The plastic covers of a serving robot are screwed on from outside. Each screw needs an anchor on a steel frame plate. Measure from two faces square to each other: the plate's face and the cover's inner face.

- The plate is 4 mm thick. Centred on the anchor it has a slot, 16.3 mm along the cover by 5.0 mm, its middle 7.5 mm in from the cover, and a 4.5 mm hole 17 mm in.
- An M4 × 10 button-head screw comes through that hole from the plate's far side.
- The cover is 2.5 mm thick. Its M4 × 10 screw enters square to the cover, 8 mm from the plate's face.
- Covers come off for repairs, so the thread must last and the anchor must not turn on the plate.
- Apart from the first screw's head, nothing may stand out of the plate's far face.
- 38,400 are needed a year.

One screw alone would let the anchor swivel on the plate, so it needs a second hold in the slot. I give it a key, 4.7 mm wide and 3.5 mm high. That leaves 0.3 mm of play in the slot and stays 0.5 mm short of the plate's far face.

The key runs straight across the block, so it can be part of an extruded section. At 38,400 a year a die for 6063 aluminium is worth having: each block is then a 16 mm saw cut with two tapped holes, and nothing is milled. Small chamfers on the key help it into the slot.

The block is 16 mm high, which puts the cover's screw in its middle, 8 mm off the plate. That screw reaches 7.5 mm in, and the thread is 9.5 mm deep. The cross hole is tapped right through, 17 mm from the end, and clears the tip of the first hole by 2.5 mm.

The part in FreeCAD (millimetres):

```python
"""Panel block. A panel lies on its end, z = 0, and a plate on its side."""

import FreeCAD as App
import Part
from FreeCAD import Vector

BACK = Vector(0, 1, 0)
BLOCK_W, BLOCK_L, BLOCK_SCREW, BLOCK_TAPPED, BLOCK_DRILLED = 16, 22, 17, 9.5, 11.5
KEY_AT = 7.5
KEY_W = 4.7
KEY_H = 3.5


def post(x, y, z0, z1, d0, d1=None):
    """An upright cylinder, or a cone from d0 at its foot to d1."""
    foot = Vector(x, y, z0)
    return Part.makeCylinder(d0 / 2, z1 - z0, foot) if d1 is None else Part.makeCone(d0 / 2, d1 / 2, z1 - z0, foot)


def block_section():
    """(y, z), with the key on the side that lies on the plate."""
    y, tip, z0, z1 = BLOCK_W / 2, BLOCK_W / 2 + KEY_H, -KEY_AT - KEY_W / 2, -KEY_AT + KEY_W / 2
    return [(-y, 0), (-y, z1), (LEAD_IN - tip, z1), (-tip, z1 - LEAD_IN), (-tip, z0 + LEAD_IN), (LEAD_IN - tip, z0), (-y, z0), (-y, -BLOCK_L), (y, -BLOCK_L), (y, 0)]


LEAD_IN = 0.5

points = [Vector(-BLOCK_W / 2, y, z) for y, z in block_section()]
nut_block = Part.Face(Part.makePolygon(points + points[:1])).extrude(Vector(BLOCK_W, 0, 0))
nut_block = nut_block.cut(post(0, 0, -BLOCK_TAPPED, 0, 4))
nut_block = nut_block.cut(post(0, 0, -BLOCK_DRILLED, -BLOCK_TAPPED, 3.3))
nut_block = nut_block.cut(post(0, 0, -BLOCK_DRILLED - 1, -BLOCK_DRILLED, 0, 3.3))
nut_block = nut_block.cut(Part.makeCylinder(4 / 2, 2 * BLOCK_W, Vector(0, -BLOCK_W, -BLOCK_SCREW), BACK))

result = nut_block
Part.show(result)
```
